A servo's lead leaves its case through an end wall and gets tugged and bent by hand. The boot seals the exit, keeps the lead from pulling out and eases its bend. Datum: the lead's axis at the wall's outer face; x outwards, z up.

- Lead: three 1.1 mm cores side by side, level.
- Lower case part: 1 mm wall with an open-topped notch 4.7 wide, floor at z = −1.2, flaring to 5.5 at the top.
- Upper case part closes the notch at z = 1.4. Its wall's inner face is at x = −1.2, with a free opening 6.8 wide above; its corners at that face are rounded by 1.8, which leaves 4.4 at x = −1.3.
- Room behind the wall: to x = −3.5; 5.9 wide below z = −0.5, 7.4 wide above; up to z = 3.5.
- Outside: stay within x = 6.5, below mounting tabs.
- It is laid against the upper case part before the lower one closes.
- Rain and splashes. Yearly need: 50,000.

Sealing and bending both ask for a soft material, so it is moulded in TPE. The neck is 5.1 × 3.0 mm in an opening of 4.7 × 2.6; the closing case squeezes it by 0.4 each way onto the lead, which seals and grips at once. Only at the joint, where the notch flares to 5.5, does the neck start with 0.2 of room a side; these two corners measure 0.04 mm² each, and the squeeze displaces about 3 mm² of section, ample to fill them.

Squeeze alone shouldn't hold a tug. Behind the wall sits a key 1.5 thick and 7 wide, which overlaps even the flared notch by 0.75 mm a side. Its foot narrows to 5.8 to fit the room below. A hook 4.2 wide rises 1.4 mm above the joint and catches behind the upper case part, so both halves hold the boot.

They hold only the boot, though: the lead's cores run straight through, and if left loose they would be gripped by the squeeze alone. That strains 1.9 mm of rubber by 21%; at a modulus of about 4 MPa it presses with 0.8 MPa on two faces of 3.3 × 1.05, some 6 N, and at a friction of 0.5 holds roughly 3 N. A tug by hand easily reaches 20 N and would go on to the solder joints. So the cores are bonded into the channel over its full 7.95 mm, with a primer and a thin, flexible cyanoacrylate, which takes on both the TPE and PVC insulation and runs into the grooves between the cores. 20 N asks about 0.4 MPa of this bond, where over 1 MPa is usual.

Key and hook bear on the walls with about 11 mm², so under 20 N their 1.5 mm of rubber gives by some 0.7 mm (20 / 11 / 4 × 1.5), and the cores follow. The boot is therefore bonded on in a jig that leaves the cores 1 mm of slack before their solder joints. The control board's designer is asked to move the lead's pads 3 mm further inwards, to make room for that slack.

Outside, a 6.4 × 3.9 flange covers the notch, and a nose reaching 5.4 mm tapers from 5.6 × 3.4 to 4.6 × 2.35, so that it bends more easily towards its tip. The 3.3 × 1.1 channel runs right through, formed by one slide.

The part in CadQuery (millimetres):

```python
"""Cable boot. Its origin lies on the lead's axis, in the outer face of the case."""

import cadquery as cq

LENGTH = 36
BAND_Z0 = 3.5
WALL, FIT = 1, 0.05  # wall of the mouldings, and play a side at their registers
NICHE_X = 16.8
NOTCH_H = 0.7
BASE_T = 0.9
LEAD_Z, LEAD_D = 2.1, 1.1
BOOT_FLANGE_W, BOOT_FLANGE_H, BOOT_FLANGE_T = 6.4, 3.9, 1
BOOT_L, BOOT_ROOT, BOOT_TIP, BOOT_R = 5.4, (5.6, 3.4), (4.6, 2.35), 0.3
BOOT_NECK = 4.7
BOOT_KEY_W = 7
BOOT_KEY_FOOT = 5.8
BOOT_KEY_T = 1.5
BOOT_HOOK_W, BOOT_HOOK_H = 4.2, 1.4  # the hook catches behind the wall of the upper case part
BOOT_SQUEEZE = 0.4  # the case closes the neck by this much each way, onto the lead: it seals, and adds a light grip

foot, wall_h, back = BASE_T - LEAD_Z, BAND_Z0 - BASE_T, -WALL - FIT - BOOT_KEY_T


def section(x, width, height, radius=BOOT_R, above=0.0):
    cut = cq.Sketch().rect(width, height).vertices().fillet(radius)
    return cut.moved(cq.Location(cq.Vector(0, foot + above + height / 2, x)))


# rounded flange and tapered nose
boot = (
    cq.Workplane("YZ")
    .placeSketch(section(0, BOOT_FLANGE_W, BOOT_FLANGE_H, 2 * BOOT_R))
    .extrude(BOOT_FLANGE_T)
    .faces(">X")
    .edges()
    .fillet(BOOT_R)
)
nose = (
    cq.Workplane("YZ")
    .placeSketch(section(BOOT_FLANGE_T - BOOT_R, *BOOT_ROOT), section(BOOT_L, *BOOT_TIP))
    .loft()
)
boot = boot.union(nose)

# neck, and the key behind it: narrow at its foot, where the room behind the wall is narrower, wide above, with a hook on top
for profile, depth in (
    (section(0, BOOT_NECK + BOOT_SQUEEZE, wall_h + BOOT_SQUEEZE), -WALL - FIT),
    (section(back, BOOT_KEY_FOOT, wall_h), BOOT_KEY_T),
    (section(back, BOOT_KEY_W, wall_h - NOTCH_H, above=NOTCH_H), BOOT_KEY_T),
    (section(back, BOOT_HOOK_W, wall_h + BOOT_HOOK_H), NICHE_X - 2 * FIT - LENGTH / 2 - back),
):
    boot = boot.union(cq.Workplane("YZ").placeSketch(profile).extrude(depth))

# channel of the lead, whose cores are bonded in over its full length: the squeeze alone wouldn't hold a tug
channel = (
    cq.Workplane("YZ")
    .rect(3 * LEAD_D, LEAD_D)
    .extrude(BOOT_L, both=True)
    .edges("|X")
    .fillet(BOOT_R)
)

result = boot.cut(channel)
```
